This part joins a tiny motor to its reducer and sets how deep both sit in a robot's body. Datum: the reducer's rear end face, forward positive, in mm, all on one axis.

- Reducer housing: 2.0 diameter, running forward from 0. Its input gear must stay open to the motor.
- Body: rear face at 0, with a shallow cradle below the reducer, hollowed to 2.75 diameter, that ends in a stop face at 1.45. Your part must meet that face.
- A wheel pinion's teeth reach the body's rear face, 1.42 or more from the axis. Keep clear of them.
- Motor holder: shoulder of 3.5 diameter at −0.40, with a spigot of 2.28 diameter that reaches to −0.20.
- The rotor's 0.35 shaft passes through the middle.

Motor and reducer must line up within a few hundredths. The torque is 60 µNm, and the motor hanging behind weighs 0.14 g. Ten a year.

Alignment decides this part, not strength, so as many locating faces as possible should come from one holding on the lathe: the reducer's seat, the lip's front face, and the sleeve's outside and end. I turn it from aluminium 7075-T6, which is light and cuts cleanly at these wall thicknesses.

The reducer slides into a 2.02 mm seat until its end meets a lip at 0. The sleeve, 2.65 mm outside, runs on to 1.45 and stops on the body's face. Its length therefore sets the reducer's depth. It stands 0.05 mm clear of the cradle.

Behind the lip, a recess of 2.3 × 0.22 mm takes the holder's spigot, with 0.02 mm of play in diameter and in depth. The lip's 1.6 mm opening leaves the input gear and shaft free. The recess and the flange's rear face open the other way, so they need a second holding. I turn the ring round, grip it lightly by its sleeve in a collet bored to suit, and cut them once the flange's rim, which was turned together with the seat, runs true within 0.01 mm.

The flange is 3.5 mm across to back the holder's shoulder, but only 0.25 thick. It so ends 0.15 mm behind the body, clear of the pinion's teeth.

The part in CadQuery (millimetres):

```python
"""Adapter ring. z points forward from the flange's rear face, which lies 0.40 behind the reducer's rear end.

BODY_REAR, CRADLE_FRONT and REDUCER_X are places along the robot, from the middle of its wheelbase; only their differences count here.
"""

import cadquery as cq

PILOT_PLAY = 0.02  # in the glued seats that line the motor up with the reducer
LEAD_IN = 0.05
BODY_REAR = -4.35
CRADLE_FRONT = -2.9
REDUCER_D = 2.0
REDUCER_X = BODY_REAR
ADAPTER_D, ADAPTER_T = 3.5, 0.4
FLANGE_GAP = 0.15  # the flange stands off the body, clear of the right rear pinion's teeth
ADAPTER_FLANGE_T = ADAPTER_T - FLANGE_GAP
ADAPTER_SLEEVE = CRADLE_FRONT - REDUCER_X  # the sleeve stops on the end of its cradle
ADAPTER_SLEEVE_D, ADAPTER_LIP_BORE = 2.65, 1.6
ADAPTER_RECESS_D, HOLDER_SPIGOT = 2.3, 0.2
ADAPTER_RECESS = HOLDER_SPIGOT + PILOT_PLAY
REDUCER_SEAT = REDUCER_D + PILOT_PLAY

ring = (
    cq.Workplane("XY")
    .circle(ADAPTER_D / 2)
    .extrude(ADAPTER_FLANGE_T)
    .faces(">Z")
    .workplane()
    .circle(ADAPTER_SLEEVE_D / 2)
    .extrude(FLANGE_GAP + ADAPTER_SLEEVE)
    .faces(">Z")
    .workplane()
    .hole(ADAPTER_LIP_BORE)
    .faces(">Z")
    .workplane(origin=(0, 0, 0))
    .cskHole(REDUCER_SEAT, REDUCER_SEAT + 2 * LEAD_IN, 90, depth=ADAPTER_SLEEVE)
    .cut(cq.Workplane("XY").circle(ADAPTER_RECESS_D / 2).extrude(ADAPTER_RECESS))
)

result = ring
```
